On the outer end of a weapon's belt pulley, something must keep the belt from walking off, clamp the pulley to the weapon and hold a bronze thrust washer. The pulley's end face is the datum: its bore is 11 mm, its teeth reach 27.89 mm in diameter and the belt's back 30.5 mm. Two M3 countersunk screws pass through at 10 mm radius, opposite each other. The washer is 12.7 mm outside, 8.2 mm inside and 2.5 mm thick, and its running face must lie 3.8 mm from the datum, with nothing else reaching that far. A fixed 7.94 mm bolt runs through the centre. All the rest spins at up to 14,000 rpm, and the belt is slipped over this part when the weapon is fitted. Two a year are made.

One turned 6061 piece does all three jobs in the 3.8 mm available. It is 2.8 mm thick and 34 mm in diameter, so it stands 1.75 mm above the belt's back. The belt-side edge is bevelled from 14.5 to 17 mm radius, which eases the belt back toward the teeth.

A 10.94 mm pilot, 1.5 mm long, centres the flange in the pulley's bore. In the outer face a 12.66 mm seat, 1.5 mm deep, takes the washer as a press fit and leaves it 1 mm proud, at the 3.8 mm asked for.

The screws are countersunk so that their heads stay below the washer's running face. At 10 mm radius each countersink clears the washer's seat by 0.3 mm, which is tight but enough. The 8.4 mm bore clears the bolt. The holes are drilled after turning, and the flange is anodised.

The model, in FreeCAD:

```python
"""Outer flange."""

import FreeCAD as App
import Part
from FreeCAD import Vector

BEARING_D = 12.7
BEARING_SINK = 1.5
SEAT_D = BEARING_D - 0.04
BIG_BORE = 11
PILOT_L = BEARING_SINK
PULLEY_SCREW_R, PULLEY_CLEAR = 10, 3.2  # the heads lie outside the thrust washer
OUTER_FLANGE_D, OUTER_FLANGE_T, OUTER_FLANGE_BORE, FLANGE_LEAD = 34, 2.8, 8.4, (2.5, 1.3)
SUNK_HEAD = {3: 6.72, 4: 8.96, 6: 13.44}
LEAD_IN = 0.3
PULLEY_HOLES = [(0, -PULLEY_SCREW_R), (0, PULLEY_SCREW_R)]


def bore(d, depth, top):
    return Part.makeCylinder(d / 2, depth, top - Vector(0, 0, depth))


def sink(d, top):
    depth = d / 2
    return Part.makeCone(0, d / 2, depth, top - Vector(0, 0, depth))


def section(points):
    """Half section of a turned piece, as radius and height."""
    corners = [Vector(r, 0, z) for r, z in points]
    return Part.Face(Part.makePolygon(corners + corners[:1]))


def outer_flange_profile():
    p, rim = BIG_BORE / 2 - 0.03, OUTER_FLANGE_D / 2
    return [(p - LEAD_IN, -PILOT_L), (p, LEAD_IN - PILOT_L), (p, 0), (rim - FLANGE_LEAD[0], 0), (rim, FLANGE_LEAD[1]), (rim, OUTER_FLANGE_T)]


b = OUTER_FLANGE_BORE / 2
part = section([(b, -PILOT_L), *outer_flange_profile(), (b, OUTER_FLANGE_T)]).revolve(Vector(0, 0, 0), Vector(0, 0, 1), 360)
for x, y in PULLEY_HOLES:
    top = Vector(x, y, OUTER_FLANGE_T)
    part = part.cut(bore(PULLEY_CLEAR, OUTER_FLANGE_T, top))
    part = part.cut(sink(SUNK_HEAD[3], top))
part = part.cut(bore(SEAT_D, BEARING_SINK, Vector(0, 0, OUTER_FLANGE_T)))  # the thrust washer's seat

result = part.removeSplitter()
Part.show(result)
```
